Twenty hinge points in each robot hand turn on 3 mm hardened pins, ground 0.02 mm oversize, and each needs a bearing between the pin and its aluminium lug. The lugs have 4.5 mm holes, the thinnest is 3.3 mm thick, and 0.3 mm is left between a lug and the fork cheek beside it, which must not rub on the lug. A joint swings slowly through up to 80°, loads one bearing with up to 330 N, and is greased once at assembly. It works in dry indoor air. Yearly need: 4,000.

At this load and slow swing a plain bearing is enough, and a ball bearing for a 3 mm pin would not go into a 4.5 mm hole. I choose phosphor bronze, which runs well on a hardened pin with grease.

The bush is 3.3 mm long, so it fills the thinnest lug and doesn't stand out behind it. With its flange it bears on 3.5 mm of pin: 330 / (3 × 3.5) = 31 MPa. The bore is turned to 3.05 mm, 0.03 mm over the ground pin. Pressing the bush in closes it by a little under 0.01 mm, so about 0.02 mm of play is left. The outside is 4.52 mm for a press fit, with a small chamfer to start it in the hole.

A 6 mm flange takes the side rub. It is 0.2 mm thick, so 0.1 mm of the gap stays free and the fork turns without pinching.

Bore, outside and flange are turned in one set-up from bar and parted off, which keeps them true to each other.

The model, in build123d:

```python
"""Large bush."""

from build123d import *

PRESS = 0.02  # a bush or pin is this much larger than its seat
RUN = 0.03  # play of a pin in an eye, or in a bush before that is pressed in
FLANGE = 0.2  # a bush's flange fills most of the 0.3 mm between lug and fork cheek
PIN, PIVOT = 2, 3  # dowel pins of the outer joints and links, and of the root joints
BUSH = {PIN: (3.2, 4.5, 2.8), PIVOT: (4.5, 6, 3.3)}  # seat, flange and length
ADD = Mode.ADD


def profile_wire(points):
    """A closed line through (r, z) points; a point (r, z, radius) is reached by an arc, which bulges to the right of its way if the radius is positive."""
    with BuildLine() as line:
        for a, b in zip(points, points[1:] + points[:1]):
            RadiusArc(a[:2], b[:2], -b[2]) if len(b) > 2 else Line(a[:2], b[:2])
    return line.wire()


def turned(points, mode=ADD, at=Location()):
    with BuildSketch(Plane.XZ) as section:
        make_face(profile_wire(points).edges())
    add(at * revolve(section.sketch, Axis.Z, mode=Mode.PRIVATE), mode=mode)


def bush_profile(pin):
    seat, flange, length = BUSH[pin]
    r, bore = (seat + PRESS) / 2, (pin + PRESS + RUN) / 2
    return [(bore, -length), (r - 0.15, -length), (r, 0.3 - length), (r, 0), (flange / 2, 0), (flange / 2, FLANGE), (bore, FLANGE)]


profile = bush_profile(PIVOT)

with BuildPart() as part:
    turned(profile)

result = part.part
```
